- Closes the open rear of a servo motor's housing, and comes off for service.
- Datum: the shaft's axis; x across, y up.
- Housing outline: 109.8 mm wide for y within ±37.4. Below that it is 74.8 wide, down to -54.9; above it, 96.4 wide, up to 57.5. The two lower inner corners have an 8 mm radius.
- M3 threads: (0, 50), (0, -48.5) and (±48.5, ±16).
- A foam gasket lies between, squeezed to 1 mm. Steel rings 6 mm across at the screws take their force.
- Nothing may stand out behind the cover to catch a sleeve or a cable.
- Motor leads at 320 V DC run inside the housing, which is earthed. The cover must be earthed too.
- Washdown, IP65. The gasket must stay pressed between screws up to 59 mm apart.
- 3,000 a year.

The cover is a flat plate with six holes, so it is laser cut from 5052-H32 sheet. This alloy stands up well to washdown, and paint protects it further. A cast lid would need a die and then machining for flatness.

The plate is 3 mm thick for two reasons. It must stay flat over the 59 mm between screws, where only soft foam pushes back. It must also take countersunk heads, so that nothing stands out. The countersinks are 6.8 mm across and 1.7 mm deep, which leaves 1.3 mm of full metal under them.

The holes are 3.4 mm. The countersinks are cut in a jig, because six cones leave little room for error in position. They are cut after painting and stay bare, so that the screws earth the cover. Paint and foam part it from the housing everywhere else, and a loose lead could make it live.

Its outline is that of the housing, so the gasket is covered to its edge and no step collects dirt.

The part in CadQuery (millimetres):

```python
"""Rear cover."""

import math
import cadquery as cq

half = 54
edge_r = 0.8
rear_len = 85.3
outer_draft = 0.6
rear_flat = 36.5
rear_notch_r = 9
box_half = 47.3
box_top = 57.5
box_root_r = 3
box_edge_r = 1.5
cover_screw_r, cover_screw_y, cover_screw_top = 48.5, 16, 50
cover_spots = [(0, cover_screw_top), (0, -cover_screw_r)]
cover_spots += [(i * cover_screw_r, j * cover_screw_y) for i in (1, -1) for j in (1, -1)]
cover_t = 3
cover_hole_d, cover_sink_d = 3.4, 6.8


def rise(length, angle):
    return length * math.tan(math.radians(angle))


def rear_corners(z):
    """The rear housing's outline at z, with the connector box, as corners (x, y, radius)."""
    grow = rise(z, outer_draft)
    h, s, t = half + grow, rear_flat + grow, box_half + grow
    right = [(s, -h, edge_r), (s, -s, rear_notch_r - grow), (h, -s, edge_r), (h, s, edge_r),
             (t, s, box_root_r - grow), (t, box_top, box_edge_r)]
    return right + [(-x, y, r) for x, y, r in reversed(right)]


corners = rear_corners(rear_len)
cover = cq.Workplane("XY").polyline([c[:2] for c in corners]).close().extrude(cover_t)
for x, y, r in corners:
    cover = cover.edges(cq.selectors.NearestToPointSelector((x, y, cover_t / 2))).fillet(r)

cover = (
    cover.copyWorkplane(cq.Workplane("XY", origin=(0, 0, cover_t)))
    .pushPoints(cover_spots)
    .cskHole(cover_hole_d, cover_sink_d, 90)
)

result = cover
```
